A heated printer bed rests on three steel balls, and a spacer is needed between the bed plate and each ball. The plate is 6 mm thick and reaches 110 °C; a countersunk M4 × 25 screw comes down flush from its top into the ball. The ball is 10 mm across, with a flat 4 mm above its centre, and is tapped 7.5 mm deep from that flat. Plastic arms lie level with the ball's centre and reach under the edge of a 1.5 mm heater mat on the plate's underside: leave at least 10 mm of air between them. Each support carries up to 45 N, and all three must hold the plate at the same height. That makes 300 a year.

Screw and air gap settle the length together. Of the 25 mm screw, 6 mm lies in the plate. A 12 mm spacer leaves 7 mm of thread in the ball, just short of the hole's 7.5 mm. The gap from arm to heater is then 4 + 12 - 1.5 = 14.5 mm.

The ball's flat is only 6 mm across, because 2 × √(5² - 4²) = 6. The bore is therefore kept to 4.5 mm, the normal clearance for M4, so that a ring of metal still bears on the flat. That ring is 12 mm², and 45 N on it is about 4 MPa before the screw's clamping force. The clamping force is far greater. At the usual 3 N·m an M4 screw pulls with about 3 / (0.2 × 0.004) = 3750 N, which is 300 MPa on the ring and more than the 275 MPa at which 6061-T6 yields. Tighten it to 1 N·m instead: 1250 N, or 100 MPa. On the way to 110 °C the 18 mm of aluminium outgrows the steel screw by 0.02 mm, which adds about 1.1 kN and brings the ring to about 190 MPa, still below the hot alloy's yield of about 250 MPa. Outside, 8 mm gives a wider foot against the plate.

A plastic sleeve would creep under a clamped screw at 110 °C. The spacer is turned from 6061-T6 bar, drilled and parted off. Both outer edges have a 0.3 mm chamfer.

The model, in build123d:

```python
"""Bed spacer."""

from functools import cache
from build123d import *

CLEAR = {2.2: 2.7, 2.5: 2.9, 2.9: 3.4, 3: 3.4, 4: 4.5, 5: 5.5, 6: 6.6}     # clearance holes, ISO 273 medium
STUD_L = 12
SPACER_D = 8


def turned(profile, at=(0, 0), mode=Mode.ADD):
    """Revolves a profile of (radius, z) about an upright axis."""
    with BuildSketch(Plane.XZ) as section:
        Polygon(*profile, align=None)
    return revolve(Pos(*at) * section.sketch, Axis((*at, 0), (0, 0, 1)), mode=mode)


def make_bush(bore, outside, length, edge=0.3):
    """A turned sleeve with chamfered ends."""
    r = outside / 2
    with BuildPart() as bush:
        turned([(bore / 2, 0), (r - edge, 0), (r, edge), (r, length - edge), (r - edge, length), (bore / 2, length)])
    return bush.part


BED_SPACER = (CLEAR[4], SPACER_D, STUD_L)


@cache
def make_bed_spacer():
    return make_bush(*BED_SPACER)


result = make_bed_spacer()
```
